Design the piece that keeps two thrust bearings in the end cap of a small motor. Datum: the cap's inner face, plus toward the rotor.

- The bearings (6001) sit in a 28.01 mm seat, and the nearer one's face lies at -1.0. Its outer ring spans 22.9 to 28 mm; shields and inner ring must stay untouched.
- The rings' widths vary, yet they must always be clamped.
- The cap offers three M3 threads on a 38 mm circle, 6.5 deep, and a face 47 mm across.
- A 16 mm shaft collar passes through. The piece goes onto the shaft before the bearings.
- The rotor begins at +6.5. Potted coils begin at +4.3, inside a wall with a 51.6 mm opening.
- Thrust: 328 N toward the rotor. Water at 3 bar on the shaft seals (12 to 22 mm) behind the bearings pushes 80 N more the same way, through the outer rings.
- Dry, inside the motor. Yearly need: 500.

The clamp must reach 1 mm into the seat and press only the outer ring. A flanged ring with a pilot does that, turned from 6061-T6 bar with the pilot cut first.

- The pilot is 27.95 mm across and 1.5 mm long. It touches the bearing while the flange still stands 0.5 mm off the cap, so the screws always load the rings, even narrow ones.
- The 23 mm bore clears the shields and lets the 16 mm collar through.
- The flange is 47 mm across, like the cap's face, and 3 mm thick. Its front lies at +3.5, clear of coils and rotor.
- Each screw carries (328 + 80)/3 = 136 N of thrust and water load, 5 mm outside the pilot. Spread over a third of the circle, that bends the flange with about 680/44 = 15 MPa, before screw preload.
- Preload bends it more, because the flange never lands on the cap. Tighten the screws to 0.5 N m: each then pulls about 500/(0.2 x 3) = 833 N, which adds 833 x 5/44 = 95 MPa. Together that is 110 MPa, against a yield strength of 240 MPa.
- The three holes are countersunk, so no head stands toward the rotor.

CAD program (build123d, mm):

```python
"""Bearing retainer.

Z = 0 is the flange's front, at +3.5 from the cap's inner face; Z points away from the rotor, into the cap.
"""

from build123d import *

EDGE = 0.3  # broken edge
SLIP = 0.05  # play of a spigot, on its diameter
CLEAR = {3: 3.4, 4: 4.3}
CSK_D = 6.72  # head of ISO 10642 M3
CAP_SCREW_D = 3
BOSS_D = 47
TAIL_BEARING = (12, 28, 8, 17.1)  # 6001: bore, outside, width, inner ring
RETAINER_T, RETAINER_PILOT, RETAINER_BORE = 3, 1.5, 23
RETAINER_PCD = 38
RETAINER_SCREWS = 3


def half_section(points):
    """The half section of a turned piece, from (diameter, z) corners."""
    with BuildSketch(Plane.XZ) as section:
        Polygon(*[(d / 2, z) for d, z in points], align=None)
    return section.sketch


pilot, top = TAIL_BEARING[1] - SLIP, RETAINER_T + RETAINER_PILOT
line = [(RETAINER_BORE, 0), (BOSS_D, 0), (BOSS_D, RETAINER_T - EDGE), (BOSS_D - 2 * EDGE, RETAINER_T), (pilot, RETAINER_T),
        (pilot, top - EDGE), (pilot - 2 * EDGE, top), (RETAINER_BORE, top)]
with BuildPart() as plate:
    revolve(half_section(line), Axis.Z)
    with Locations(Rot(180, 0, 0)), PolarLocations(RETAINER_PCD / 2, RETAINER_SCREWS):
        CounterSinkHole(CLEAR[CAP_SCREW_D] / 2, CSK_D / 2, counter_sink_angle=90)

result = plate.part
```
